- Holds the fixed end of a gas strut that swings down a guard under a scissor lift.
- It stands on the rear face of an upright steel bulkhead; that face is the datum.
- The strut's other end is on a rocker, where its eye bears on a face 43 mm from the datum. The strut must lie parallel to the bulkhead.
- The eye is 10 mm wide and turns on a bought shoulder screw: 8 mm shoulder, 12 mm long, with an M6 thread 11 mm long.
- Strut force: 400 N, across the post.
- Dirt and splashed water from the floor.
- 2,000 a year.

To keep the strut parallel to the bulkhead, the post must end level with the face on the rocker. That makes it 43 mm long.

It is a plain length of 30 mm S355 round bar, sawn, faced and drilled on a lathe, then welded to the bulkhead all round. The middle of the eye is 49 mm from the weld, so 400 N gives 19.6 Nm, and the bar sees only 7 MPa. Strength would allow a thinner post. The 30 mm diameter gives a long weld and leaves 12 mm of steel round the M6 thread, so the thread survives welding and a knock.

The hole is 16 mm deep for an 11 mm thread, so the screw's shoulder seats on the end face before its tip meets the bottom. The eye then turns freely on the shoulder and is not clamped.

The model, in CadQuery:

```python
"""Strut post."""

import cadquery as cq

PLATE = 10
BULKHEAD_X = (-805, 735)
HUB_L = 21
STRUT_BOSS_L = 12
ROCKER_X = BULKHEAD_X[1] + PLATE + HUB_L
STRUT_X = ROCKER_X + PLATE / 2 + STRUT_BOSS_L

length = STRUT_X - BULKHEAD_X[1] - PLATE / 2

result = (
    cq.Workplane("XY")
    .circle(15)
    .extrude(length)
    .faces(">Z")
    .workplane()
    .hole(6, 32 / 2)
)
```
